Job: carry drive down through the steering pivot of a tractor's front wheel, from an upper bevel gear to a lower one.

Heights run upward from the lower gear's underside. That gear's bore fills 0 to 28 mm, the upper gear's 262 to 299.5 mm. Both bores are splined, 30 mm outside, module 1.5, 18 teeth, 20 degrees, and are pressed on the tips of the shaft's teeth with 0.04 mm of interference. Both gears must stay put along the shaft. A drawn-cup needle bearing for a 30 mm journal sits at 42 to 62 mm. Between the bearing and the upper gear the surrounding tube has a 33 mm bore. There is free room 15 mm below the lower gear and 6 mm above the upper one.

Torque is 430 N·m at most, in both directions, in gear oil. At that torque the lower gear's teeth, which mesh 39.6 mm off the axis at a height of 17.7 mm, take 10.9 kN tangentially, 3.7 kN toward the axis and 1.35 kN downward. We build six a year.

Torque and the lower gear's tooth forces decide the material. The thinnest sections are the 23 mm reliefs beside the splines, where 430 N·m gives 16T/πd³ = 180 MPa in shear. The lower gear hangs below the bearing, so its teeth also bend the lower relief. At the relief's upper end, 24.3 mm above the mesh, the moment is √(264² + (90 + 53)²) = 300 N·m, and 32M/πd³ = 251 MPa. Together that makes √(251² + 3 × 180²) = 400 MPa. S355 would yield, so the shaft is 42CrMo4, quenched and tempered to a yield of 750 MPa.

The bending reverses with every turn. Sharp corners between the reliefs and the journal would at least double the stress there and could start a crack, so both corners have a radius of 3 mm, which keeps the peak to about 1.5 times.

It is turned between centres, which stay in both ends, and the splines are hobbed. Each 14 mm relief lies just below the spline's root diameter, so the hob can run out without marking the journal. The splines are 33 mm long below and 40 mm above, enough for the lower gear's full bore and all but 2 mm of the upper one's.

Between the reliefs the shaft stays at 30 mm. Its lower end is the needle bearing's track, and the rest clears the 33 mm tube by 1.5 mm all round. The needles run straight on the shaft, and tempered 42CrMo4 is too soft for them, so the track from 42 to 62 mm is induction-hardened to 58 HRC and ground to 30 h6. The hardened layer starts lower, at 34 mm, and takes in the radius below the track: a layer that ended at the radius would leave its skin in tension just where the bending is highest. A circlip groove of 28.6 mm just outside each gear stops it from sliding off. Inward the press fit holds it, and the bevel teeth push both gears outward in either direction of drive. The ends reach only 5 mm and 4 mm past the gears, inside the room given.

The part in CadQuery (millimetres):

```python
"""Kingpin shaft. Z runs up it, and z = 0 lies 127 mm above the lower gear's underside."""

import math
import cadquery as cq

CIRCLIP = (28.6, 1.5, 37)  # DIN 471: groove, thickness, outside
SPLINE = (1.5, 18)  # involute splines: module, teeth
FRONT_Z = 350
DRIVE_Z = 450
KINGPIN = 10
KINGPIN_RISE = (DRIVE_Z - FRONT_Z) / math.cos(math.radians(KINGPIN))
BOTTOM, TOP = -132, KINGPIN_RISE + 75
LOWER_RELIEF = (-99, -85)
UPPER_RELIEF = (KINGPIN_RISE + 21, KINGPIN_RISE + 35)
CIRCLIPS_Z = (-128.6, KINGPIN_RISE + 71)
# Induction-hardened to 58 HRC from z = -93 to -65, and ground to 30 h6 from -85 to -65, where the needles run
RADIUS = 30 / 2
RELIEF = 23 / 2
RELIEF_RADIUS = 2.98  # 3, less a hair that keeps it off the journal's lead-in edge
EDGE = 0.5
CENTRE_RADIUS, CENTRE_DEPTH = 2.6, 4.5


def turned_shaft():
    """A radius leads from each relief into the journal."""
    low, high = LOWER_RELIEF[1], UPPER_RELIEF[0]
    return (
        cq.Workplane("XZ")
        .moveTo(0, BOTTOM + CENTRE_DEPTH)
        .lineTo(CENTRE_RADIUS, BOTTOM)
        # lower spline
        .lineTo(RADIUS - EDGE, BOTTOM)
        .lineTo(RADIUS, BOTTOM + EDGE)
        .lineTo(RADIUS, LOWER_RELIEF[0] - EDGE)
        .lineTo(RADIUS - EDGE, LOWER_RELIEF[0])
        .lineTo(RELIEF, LOWER_RELIEF[0])
        # journal
        .lineTo(RELIEF, low - RELIEF_RADIUS)
        .tangentArcPoint((RELIEF + RELIEF_RADIUS, low), relative=False)
        .lineTo(RADIUS - EDGE, low)
        .lineTo(RADIUS, low + EDGE)
        .lineTo(RADIUS, high - EDGE)
        .lineTo(RADIUS - EDGE, high)
        .lineTo(RELIEF + RELIEF_RADIUS, high)
        .tangentArcPoint((RELIEF, high + RELIEF_RADIUS), relative=False)
        # upper spline
        .lineTo(RELIEF, UPPER_RELIEF[1])
        .lineTo(RADIUS - EDGE, UPPER_RELIEF[1])
        .lineTo(RADIUS, UPPER_RELIEF[1] + EDGE)
        .lineTo(RADIUS, TOP - EDGE)
        .lineTo(RADIUS - EDGE, TOP)
        .lineTo(CENTRE_RADIUS, TOP)
        .lineTo(0, TOP - CENTRE_DEPTH)
        .close()
        .revolve(360, (0, 0), (0, 1))
    )


def tooth_gaps(module, count, z0, z1, over=0.1):
    """What the hob takes away between z0 and z1: all round involute teeth, 20 degrees, with a tooth on X. over runs the flanks on past the tips."""
    pitch = module * count / 2
    base, root, tip = pitch * math.cos(math.radians(20)), pitch - 1.25 * module, pitch + module + over

    def involute(r):
        a = math.acos(min(base / r, 1))
        return math.tan(a) - a

    def half(r):
        return math.pi / (2 * count) + involute(pitch) - involute(r)

    def polar(r, a):
        return (r * math.cos(a), r * math.sin(a))

    middle = (base + tip) / 2
    gaps = cq.Workplane("XY", origin=(0, 0, z0)).circle(module * (count / 2 + 3))
    for k in range(count):
        a = 2 * math.pi * k / count
        start = polar(root, a - half(base))
        gaps = gaps.lineTo(*start) if k else gaps.moveTo(*start)
        gaps = (
            gaps.lineTo(*polar(base, a - half(base)))
            .threePointArc(polar(middle, a - half(middle)), polar(tip, a - half(tip)))
            .lineTo(*polar(tip, a + half(tip)))
            .threePointArc(polar(middle, a + half(middle)), polar(base, a + half(base)))
            .lineTo(*polar(root, a + half(base)))
        )
    return gaps.close().extrude(z1 - z0)


result = turned_shaft()

# A groove at each circlip
groove, thick, outside = CIRCLIP
for z in CIRCLIPS_Z:
    ring = cq.Workplane("XY", origin=(0, 0, z)).circle(outside).circle(groove / 2).extrude(thick + 0.1)
    result = result.cut(ring)

for z0, z1 in ((BOTTOM, LOWER_RELIEF[0]), (UPPER_RELIEF[1], TOP)):
    result = result.cut(tooth_gaps(*SPLINE, z0, z1))
```
